This is an ornament for the nose of a toy-like camera drone: a round eye above the camera. It carries no load but gets knocked in crashes.

- It sits in a round recess in the shell, 5.7 mm across at its flat floor.
- From that floor a hole goes right through the shell, whose wall is 1.1 mm thick before the recess is cut. It is 4.44 mm across at the floor and narrows inward by 13° a side.
- It must look like an eye from 1 m away without paint, and stand no more than 1.5 mm above the recess floor.
- It is put in from outside and has to stay in place for good.
- 100,000 a year, at very little cost.

With no paint allowed, relief must draw the eye. I turn the profile into a raised ring, 5.5 mm across and 1.0 mm high, round a domed pupil that rises to 1.2 mm. The groove between them is 0.3 mm deep and throws the shadow. The ring's outer edge is rounded by 0.4 mm against knocks.

The back is a stem, 1.4 mm long, with the same 13° taper as its hole. It is 3.7 mm across at its end and 4.35 mm under the rim, so it centres itself and the rim lands on the recess floor with 0.05 mm still free round the stem. The stem's end stands free inside the shell. Glue holds it.

ABS bonds well and moulds cleanly at this size. A solid stem would make a lump behind the pupil and pull a sink into the dome, so I core it with a 1.7 mm hole. That leaves 1.0 to 1.3 mm of wall. The mould parts under the rim, where no line shows.

The model, in build123d:

```python
"""Eye. A ring round a domed pupil."""

import math
from build123d import *

DRAFT = 0.7  # only the default of lean(); the stem takes EYE_TAPER
EYE_TILT = 12
EYE_D = 5.5
EYE_STEM_D, EYE_STEM_L, EYE_TAPER = 3.7, 1.4, EYE_TILT + 1


def lean(height, draft=DRAFT):
    return abs(height) * math.tan(math.radians(draft))


r = EYE_D / 2
with BuildPart() as eye:
    with BuildSketch(Plane.XZ):
        with BuildLine():
            Polyline((0, 0), (0.8, -0.3), (0.85, -EYE_STEM_L), (EYE_STEM_D / 2, -EYE_STEM_L), (EYE_STEM_D / 2 + lean(EYE_STEM_L, EYE_TAPER), 0),
                     (r, 0), (r, 0.6))
            RadiusArc((r, 0.6), (r - 0.4, 1), -0.4)
            Polyline((r - 0.4, 1), (r - 0.8, 1), (r - 1.1, 0.7), (1.2, 0.7))
            RadiusArc((1.2, 0.7), (0, 1.2), -1.69)
            Line((0, 1.2), (0, 0))
        make_face()
    revolve(axis=Axis.Z)

result = eye.part
```
